The shaft wanted here turns a ladler's crank through 137° and back at every shot, from a worm wheel in an oil-filled case. Measure z forward along it from the front of the machine's face plate.

- z = -160 to -140 and -20 to 0: taper bearings, bore 50.
- z = -140 to -70: worm wheel hub, bore 52, keyway 14 wide.
- z = 4 to 12: lip seal for 50 mm.
- z = 50 to 135: crank hub, bore 45, keyway 14. It is slit and clamped, and slides on by hand.
- Rear end: a spindle for the position sensors, with a 16.03 mm tail 22 mm long, to be pressed in.

In every shot it carries 630 N m, with 2.6 kN across the crank's pin at z = 168. The drive can reach 1,400 N m for a moment. 300 a year.

C45 bar, turned in two chuckings, keyed and then ground on its fits.

The thickest step, 62 mm, stands between wheel and front bearing and is the shoulder for both. From there the diameters fall toward each end, so everything slides on from its own side. The wheel's seat is 0.06 mm over its bore for a firm press, the bearings' seats 0.025 over. The crank's seat is 0.04 under 45, so it goes on by hand against the step at z = 50.

Twisting is worst at the 45 mm end, where 39.5 mm is left under the keyway: 16 x 1,400 N m / (π x 39.5³) = 116 MPa. At the front bearing's middle the crank's pin bends it with 2.6 kN x 178 mm = 463 N m, or 38 MPa at 50 mm, and 84 at the drive's peak.

Both keys are 63 mm long. At 630 N m the crank's presses on its hub with 28 kN / 171 mm² = 164 MPa. At 1,400 it would be 364, so the clamped hub has to share the load.

A 16 mm bore, 25 deep, takes the spindle's tail.

The model, in CadQuery:

```python
"""Crank shaft."""

import cadquery as cq

KEYS = {6: (6, 3.5, 2.8), 8: (7, 4, 3.3), 14: (9, 5.5, 3.8)}  # DIN 6885 by width: height, depth in the shaft, in the hub
LEAD_IN = 1
M6 = 0.025
SLIDE = 0.04

ARM_CORE_IN, ARM_CORE_KEY = [(52, -50, 20)], (14, 63, -105)
CRANK_SHAFT, CRANK_KEY = [(50 + M6, -160, -140), (52.06, -140, -70), (62, -70, -20), (50 + M6, -20, 50), (45 - SLIDE, 50, 135)], (14, 63, 95)  # the wheel's seat is s6
CRANK_SHAFT_IN = [(16, -160, -135), (0, -135, 135)]
CRANK_HUB_IN = [(45, 50, 135)]


def contour(steps, side):
    """(radius, z) along the steps of an outside (side 1) or a bore (-1), with a lead-in on each outer corner."""
    points = []
    for k, (d, start, end) in enumerate(steps):
        for z, way, other in ((start, 1, steps[k - 1] if k else None), (end, -1, steps[k + 1] if k + 1 < len(steps) else None)):
            rise = side * (d - other[0]) / 2 if other else LEAD_IN * 2
            size = min(LEAD_IN, rise / 2, (end - start) / 4, d / 8) if rise > 0.15 else 0
            corner = [(d / 2 - side * size, z), (d / 2, z + way * size)][::way] if size else [(d / 2, z)]
            points += [p for p in corner if not points or p != points[-1]]
    return points


def keyseat(d, width, length, z):
    return (
        cq.Workplane("YZ", origin=(d / 2 - KEYS[width][1], 0, 0))
        .center(0, z)
        .slot2D(length, width, 90)
        .extrude(d)
    )


shaft = (
    cq.Workplane("XZ")
    .polyline(contour(CRANK_SHAFT, 1) + contour(CRANK_SHAFT_IN, -1)[::-1])
    .close()
    .revolve(360, (0, 0, 0), (0, 1, 0))
    .cut(keyseat(ARM_CORE_IN[0][0], *ARM_CORE_KEY))
    .cut(keyseat(CRANK_HUB_IN[0][0], *CRANK_KEY))
)

result = shaft
```
